Our propellers have two blades that fold, each turning on a 10 mm shoulder screw held above and below. You are designing the upper holder, which ties both screws to the hub: four a machine, 1,200 a year.

Datum: the hub's centre, x along the blades. The blade pivots are at x = ±55. The hub's block is 64 long and 44 wide, with through holes for M5 screws at (±20, ±13). Its top is level with the friction washers on the blade roots, which are 36 mm across and need full support. The screws' heads lie on top of this piece, and for the first 2 mm under the head the shoulder is thinner and doesn't bear. The hub tilts between two ears that stand 46.2 mm apart, as far out as x = ±31.

At 2,200 rpm each blade pulls outward with 6.5 kN, and this piece takes half of it. The load comes back with every flight and flutters with every turn.

The pull runs straight from one blade to the other, so a flat plate in tension is the lightest answer. It is 6 mm thick, but the screw's shoulder bears on only the lower 4 mm, so 3.25 kN presses on the 10.1 mm hole with 81 MPa. Across the middle, where there is an 18 mm hole, 156 mm² carry 21 MPa. I keep these figures low because the load repeats, and take 7075-T6 for its fatigue strength at low weight.

The ends are round, 20 mm in radius, which supports the 36 mm washers fully. Between them the plate is 28 mm wide, and over the block 44 mm, which leaves 1.1 mm to each ear. The eight inside corners where the width changes are rounded to 3 mm. With only the 0.2 mm or so that a laser leaves in a sharp corner, the 19 MPa in the 28 mm neck would rise about fourfold, and a crack could start and let a blade go; 3 mm halves that peak. Where the 44 mm part ends, outer corners of 6 mm would leave only 2 mm of straight edge for this, so they are 4 mm.

The outline is cut by laser. The screw holes are drilled in a jig instead, since a laser's edge is too rough for a shoulder screw and the pivots' spacing affects balance. Four 5.5 mm holes take the M5 screws through to the hub's lower side.

The model, in build123d:

```python
"""Upper hub plate; z = 0 on its underside, 9.5 mm above the hub's centre."""

from collections import namedtuple
from build123d import *

BOTH = (1, -1)
Z = Vector(0, 0, 1)
PITCH = {3: 0.5, 4: 0.7, 5: 0.8, 6: 1, 8: 1.25, 10: 1.5, 12: 1.75}  # ISO metric coarse
CLEAR = {3: 3.4, 4: 4.5, 5: 5.5, 6: 6.6, 8: 9, 10: 10.5}
CORE = {3: 2.5, 4: 3.3, 5: 4.2, 6: 5, 8: 6.8, 10: 8.5, 12: 10.2}
Bore = namedtuple("Bore", "at along d depth kind fine", defaults=["drill", None])  # kind: drill, flat, ream or tap; fine: a thread's pitch, if not coarse
BLADE_X = 55
BLADE_BOLT = 10
BLADE_NECK = 23
HUB_W, HUB_PLATE, HUB_END = 44, 6, 20
HUB_CORNER, HUB_ROOT = 4, 3  # radii of the outer corners, and of the inside ones where the width changes
HUB_BOLTS = [(x, y) for x in (20, -20) for y in (13, -13)]


def toward(at, way):
    """A place whose z points that way."""
    return Plane(Vector(at), z_dir=Vector(way)).location


def core_and_pitch(hole):
    return (hole.d - hole.fine, hole.fine) if hole.fine else (CORE[hole.d], PITCH[hole.d])


def drill(holes):
    """Cuts holes in the piece being built. Threads stand at their major diameter, over a deeper core hole."""
    tools = []
    for hole in holes:
        r, depth = hole.d / 2, hole.depth
        section = [(0, 0), (r, 0), (r, depth)]
        if hole.kind == "tap":
            core, pitch = core_and_pitch(hole)
            r = core / 2
            section += [(r, depth), (r, depth := depth + 3 * pitch)]
        section.append((0, depth + 0.6 * r * (hole.kind in ("drill", "tap"))))
        tools.append(toward(hole.at, hole.along) * Solid.revolve(Face(Wire.make_polygon([(x, 0, z) for x, z in section])), 360, Axis.Z))
    add(tools, mode=Mode.SUBTRACT)


BLOCK_L = 2 * (BLADE_X - BLADE_NECK)


def hub_plate_holes(tapped):
    return [Bore((s * BLADE_X, 0, HUB_PLATE), -Z, BLADE_BOLT + 0.1, HUB_PLATE + 1) for s in BOTH] + [
        Bore((x, y, HUB_PLATE), -Z, 5, HUB_PLATE + 2, "tap") if tapped else Bore((x, y, HUB_PLATE), -Z, CLEAR[5], HUB_PLATE + 1) for x, y in HUB_BOLTS]


tapped = False

with BuildPart() as plate:
    with BuildSketch() as edge:
        RectangleRounded(BLOCK_L - 6, HUB_W, HUB_CORNER)
        Rectangle(2 * BLADE_X, 28)
        with Locations((BLADE_X, 0), (-BLADE_X, 0)):
            Circle(HUB_END)
        fillet(edge.vertices().filter_by(lambda v: abs(abs(v.Y) - 14) < 0.01), HUB_ROOT)  # both ends of the neck's sides
        Circle(9, mode=Mode.SUBTRACT)
    extrude(amount=HUB_PLATE)
    drill(hub_plate_holes(tapped))

result = plate.part
```
